This piece carries one pressing shoe of an internal pipe clamp outwards. Distances count from the clamp's centre line.

It slides in a bronze sleeve from 150 to 194 mm, with a bore of 31.95 once fitted. A link pushes it out and must also draw it back. The link's end is a cross cylinder, 19.8 across and 20 long, on a shank 12 square. Its axis lies at 157 drawn in and 171.3 out, and the link leans 28 to 1.4 degrees, always to the same side. Link and plunger go in together from inside the drum.

The shoe has a groove 24.2 wide and 9 deep, must not turn, and sits on a shim of 0 to 6 mm. The groove runs along the pipe, as does the plane in which the link swings. The shim's seat is at 208.5 drawn in. The shoe's central M12 screw reaches 11 to 17 mm past that seat.

Load: 36.7 kN inwards, and 1.5 kN sideways 55 mm beyond the sleeve. Oil and scale are about. 960 a year.

A hard, round slider with a joint at its foot: I turn it from 42CrMo4, mill the details, harden it and grind the outside to 31.88, which leaves 0.07 mm in the sleeve.

The link bears straight in a 20 mm cross socket, at 36,700/(19.8 x 20) = 93 MPa, so no pin is needed. A 13 mm slot below it lets the shank swing, and the prongs beside the slot draw the plunger back. One prong has a gate, 14.5 mm wide and leaning 60 degrees. The link slides in sideways there, and is captive once it swings down to its working 28 degrees.

On top, a tongue 24 wide and 10 high keeps the shoe square. Its edges have 0.5 mm chamfers. The M12 thread is 22 deep, and its drill stops 14 mm short of the socket. The side load bends the full round at the sleeve's mouth with 1,500 x 55/3,180 = 26 MPa.

The model, in build123d:

```python
"""Plunger."""

import math
from functools import cache
from build123d import *

PITCH = {3: 0.5, 5: 0.8, 6: 1, 8: 1.25, 10: 1.5, 12: 1.75, 16: 2, 20: 2.5, 9.73: 0.907, 13.16: 1.337, 20.96: 1.814}
CORE = {5: 4.2, 6: 5, 8: 6.8, 10: 8.5, 12: 10.2, 9.73: 8.8, 13.16: 11.8, 20.96: 19.25}  # tap drills


def stepped(start, *steps, edge=0.5, bore=False):
    """A turned outline (radius, z) from steps of (diameter, up to z), with its standing corners chamfered."""
    out, side, z = [], -1 if bore else 1, start
    radii = [None, *(d / 2 for d, _ in steps), None]
    for k, (d, end) in enumerate(steps, 1):
        r = d / 2
        first, last = [0 if r == 0 else edge if other is None else max(0, min(edge, side * (r - other))) for other in (radii[k - 1], radii[k + 1])]
        points = [(r - side * first, z), (r, z + first), (r, end - last), (r - side * last, end)]
        for point in points:
            if not out or math.dist(point, out[-1]) > 1e-6:
                out.append(point)
        z = end
    return out


PLUNGER_D = 32
SADDLE_D = 20
SHANK = 12
HUB_KNUCKLE_R = 51
LINK_RISE = 106
PLUNGER_KNUCKLE_R = HUB_KNUCKLE_R + LINK_RISE
SLOT_W, FORK_TOP_Z = SHANK + 1, 3
GATE_W, GATE_LEAN = 14.5, 60  # the link slides sideways through this gate in one prong, and is captive once it is swung down
SHIM_T, TONGUE_W, TONGUE_H = 4.5, 24, 10
SHOE_R = 204
SHOE_SLOT = 9
PLUNGER_FOOT, PLUNGER_TOP = -18, SHOE_R + SHOE_SLOT - SHIM_T - PLUNGER_KNUCKLE_R  # from the socket
SHOE_ROOT_R = 0.5  # rounds the hardened shoe's inside corners for the quench, and the tongue's edges are chamfered to clear it
PLUNGER_OUT = stepped(PLUNGER_FOOT, (PLUNGER_D - 0.12, PLUNGER_TOP), edge=0.8)  # the sleeve closes by 0.05 when it is pressed in
PLUNGER_THREAD = 22
LOW, HIGH = (Align.CENTER, Align.CENTER, Align.MIN), (Align.CENTER, Align.CENTER, Align.MAX)


def half(outside, inside=None):
    """The half section of a turned piece, for revolve."""
    inside = inside or [(0, outside[0][1]), (0, outside[-1][1])]
    return Face(Wire.make_polygon([(r, 0, z) for r, z in outside + inside[::-1]]))


def drilled(d, depth):
    """A hole down from each current location."""
    Cylinder(d / 2, depth, align=HIGH, mode=Mode.SUBTRACT)


def tapped(d, depth):
    """A blind thread down from each current location, drilled three pitches deeper."""
    drilled(d, depth)
    drilled(CORE[d], depth + 3 * PITCH[d])


@cache
def make_plunger():
    with BuildPart() as plunger:
        revolve(half(PLUNGER_OUT), Axis.Z)
        with Locations((0, 0, PLUNGER_FOOT)):
            Box(2 * PLUNGER_D, SLOT_W, FORK_TOP_Z - PLUNGER_FOOT, align=LOW, mode=Mode.SUBTRACT)
        Cylinder(SADDLE_D / 2, 2 * PLUNGER_D, rotation=(90, 0, 0), mode=Mode.SUBTRACT)
        with Locations(Rot(0, -GATE_LEAN, 0)):
            Box(GATE_W, PLUNGER_D, PLUNGER_D, align=(Align.CENTER, Align.MIN, Align.MAX), mode=Mode.SUBTRACT)
        with Locations(*[(0, way * (TONGUE_W / 2 + 5), PLUNGER_TOP) for way in (1, -1)]):
            Box(PLUNGER_D, 10, TONGUE_H, align=HIGH, mode=Mode.SUBTRACT)  # the tongue keeps the shoe square
        chamfer(plunger.edges().filter_by(Axis.X).group_by(Axis.Z)[-1], SHOE_ROOT_R)
        with Locations((0, 0, PLUNGER_TOP)):
            tapped(12, PLUNGER_THREAD)
    return plunger.part


result = make_plunger()
```
